- Drives a lifting linkage by pushing two blocks apart; 1,500 a year.
- Datum: middle of the block it turns in, x toward the nut.
- Bush: 9.525 mm bore, x = ±8. Thrust bearings: 9.575 mm bore, out to x = ±14.06.
- Behind the rear bearing sits an adjustable 3/8-32 threaded collar. In front, a 5 mm collar is held by a 3 mm cross pin at x = -16.6.
- Nut: 3/8-32, 20.3 mm long. Its near face travels from x = 23.3 to 85.3. Another block begins at x = 113.
- Thrust: 1 kN with the nut near, 0.1 kN with it far, 3.3 kN at the stops.
- Drive end: takes a 3/16 inch hex key or a knob's bit, held by a 4.76 x 6.35 mm magnet. A block's outer face comes to x = -95.9 there; the screw passes freely through its 9.8 mm hole.
- Torque: 1 N m, 3 N m at the stops.

The drive end must stay reachable when the front block comes closest, so the screw runs to x = -96.5, 0.6 mm past that block's face. The other end is at x = 98. With the nut farthest out, about 12 mm of it is still engaged, where the working thrust is lowest.

Stainless 303 is turned, threaded and ground. The plain shank is 9.475 mm, for 0.05 mm of play in the bush. A relief of 8.4 mm diameter runs from x = 13.56 to 15.56, where the thread begins. It starts half a millimetre inside the bearing's face, so the collar can be run right up to the bearing.

The socket is a broached hexagon, 4.81 mm across flats and 7 mm deep, with a 60 degree lead-in. Its 4.9 mm pilot hole goes on to 12.85 mm, which gives the broach chip room and then houses the magnet. The wall at the hexagon's corners is about 2 mm.

The model, in FreeCAD:

```python
"""Lead screw. z here is the brief's x: z = 0 is the middle of the block it turns in; the socket is at -z."""

import math

import FreeCAD as App
import Part
from FreeCAD import Vector

PLAY = 0.05
BLOCK = 17.8  # square
SCREW_D = 9.525
SHANK_D, SCREW_CHAMFER = SCREW_D - PLAY, 0.6
SCREW_FRONT = 96.5  # from the middle of the block it turns in to the socket
SCREW_BACK = 98  # and to the thread's end
THREAD_RELIEF_D, THREAD_RELIEF_W = 8.4, 2
HEX, SOCKET_DEPTH = 4.76, 7  # 3/16 inch hexagon key socket
SOCKET_DRILL, SOCKET_MOUTH = 4.9, 6  # pilot hole and the 60 degree lead-in
MAGNET_L = 6.35
MAGNET_AT = 6.5
BEARING_T = 5.16
END_PLAY = 0.05  # of the screw between its bearings; the threaded collar sets it
FRONT_COLLAR_T = 5
CROSS_PIN_D = 3
COLLAR_X = BLOCK / 2 + BEARING_T
FRONT_COLLAR_X = -COLLAR_X - END_PLAY - FRONT_COLLAR_T
THREAD_FROM = COLLAR_X - 0.5  # room to set the collar

X, Z = Vector(1, 0, 0), Vector(0, 0, 1)
socket_end = Vector(0, 0, -SCREW_FRONT)

# turned outline: radius, z
outline = [
    (0, -SCREW_FRONT),
    (SHANK_D / 2 - SCREW_CHAMFER, -SCREW_FRONT),
    (SHANK_D / 2, -SCREW_FRONT + SCREW_CHAMFER),
    (SHANK_D / 2, THREAD_FROM),
    (THREAD_RELIEF_D / 2, THREAD_FROM),
    (THREAD_RELIEF_D / 2, THREAD_FROM + THREAD_RELIEF_W),
    (SCREW_D / 2, THREAD_FROM + THREAD_RELIEF_W),
    (SCREW_D / 2, SCREW_BACK - SCREW_CHAMFER),
    (SCREW_D / 2 - SCREW_CHAMFER, SCREW_BACK),
    (0, SCREW_BACK),
    (0, -SCREW_FRONT),
]
profile = Part.Face(Part.makePolygon([Vector(r, 0, z) for r, z in outline]))
screw = profile.revolve(Vector(0, 0, 0), Z, 360)

# hexagon socket, with a corner on +x
hex_r = (HEX + PLAY) / 2 / math.cos(math.radians(30))
corners = [
    Vector(hex_r * math.cos(math.radians(60 * i)), hex_r * math.sin(math.radians(60 * i)), -SCREW_FRONT)
    for i in range(6)
]
hexagon = Part.Face(Part.makePolygon(corners + corners[:1]))
screw = screw.cut(hexagon.extrude(Z * SOCKET_DEPTH))

# pilot hole and lead-in
screw = screw.cut(Part.makeCylinder(SOCKET_DRILL / 2, MAGNET_AT + MAGNET_L, socket_end, Z))
mouth_h = SOCKET_MOUTH / 2 / math.tan(math.radians(60 / 2))
screw = screw.cut(Part.makeCone(SOCKET_MOUTH / 2, 0, mouth_h, socket_end, Z))

# cross pin hole
pin_start = Vector(-SCREW_D, 0, FRONT_COLLAR_X + FRONT_COLLAR_T / 2)
screw = screw.cut(Part.makeCylinder(CROSS_PIN_D / 2, 2 * SCREW_D, pin_start, X))

result = screw
Part.show(result)
```
